The tool flange of a robot turns in a single crossed roller bearing. Something has to hold the bearing's inner ring against the flange's shoulder; 400 a year are needed.

Along the flange's axis, from the bearing's outer end face:
- Bearing: 70 mm bore. Its inner ring reaches to 82 mm diameter; the ring outside that stands still.
- Flange: external thread M68 × 1, which stops 1.5 mm short of the bearing. Beyond it the flange is 62 mm in diameter.
- Room: 6.7 mm long and 90 mm in diameter, with a shaft seal behind it.
- Load: 120 N·m of tilting moment, reversing.

It turns with the flange at up to 620°/s in grease. It is fitted from the tool's end before the seal goes on, and must come off again for a bearing change.

With only 6.7 mm of length, a standard slotted nut with a lock washer does not fit. A plain ring nut, 6 mm high, does, and leaves 0.7 mm to the end of the room and 1 mm to the seal.

Its outside is 80 mm, so it bears on the inner ring alone and stays 1 mm inside the ring's edge. The tilting moment lifts one side of the ring with about 120 / 0.075 = 1.6 kN. Some four turns of M68 × 1 carry that with little stress.

There is no room for spanner flats, so two 3 mm holes on a 74 mm circle take a pin spanner. They are 3 mm deep and open towards the tool, the side from which it is fitted. Threadlocker secures it and still lets it come off.

It is turned and threaded on hollow bar and parted off, so face and thread run true. 42CrMo4 keeps the thin thread and the pin holes from being damaged. Oil is enough protection inside the grease.

The part in FreeCAD (millimetres):

```python
"""Flange nut. The bearing's outer end face is at z = -81, and the tool lies toward -z."""

import math
import FreeCAD as App
import Part
from FreeCAD import Vector

LEAD = 0.5  # lead-in chamfer
FLANGE_BEARING_Z = -81
NUT_THREAD = 68
NUT_D = 80
NUT_H = 6
NUT_Z = (FLANGE_BEARING_Z - NUT_H, FLANGE_BEARING_Z)

chamfered = Part.makeCone(NUT_D / 2 - LEAD, NUT_D / 2, LEAD, Vector(0, 0, NUT_Z[0]))
outside = Part.makeCylinder(NUT_D / 2, NUT_H - LEAD, Vector(0, 0, NUT_Z[0] + LEAD))
bore = Part.makeCylinder(NUT_THREAD / 2, NUT_H, Vector(0, 0, NUT_Z[0]))
piece = outside.fuse(chamfered).cut(bore)

# holes for a pin spanner
r = 3 / 2
depth = 3
pcd = (NUT_D + NUT_THREAD) / 2
for x in (pcd / 2, -pcd / 2):
    hole = Part.makeCylinder(r, depth, Vector(x, 0, NUT_Z[0]))
    point = Part.makeCone(r, 0, r * math.tan(math.radians(20)), Vector(x, 0, NUT_Z[0] + depth))
    piece = piece.cut(hole.fuse(point))

result = piece
Part.show(result)
```
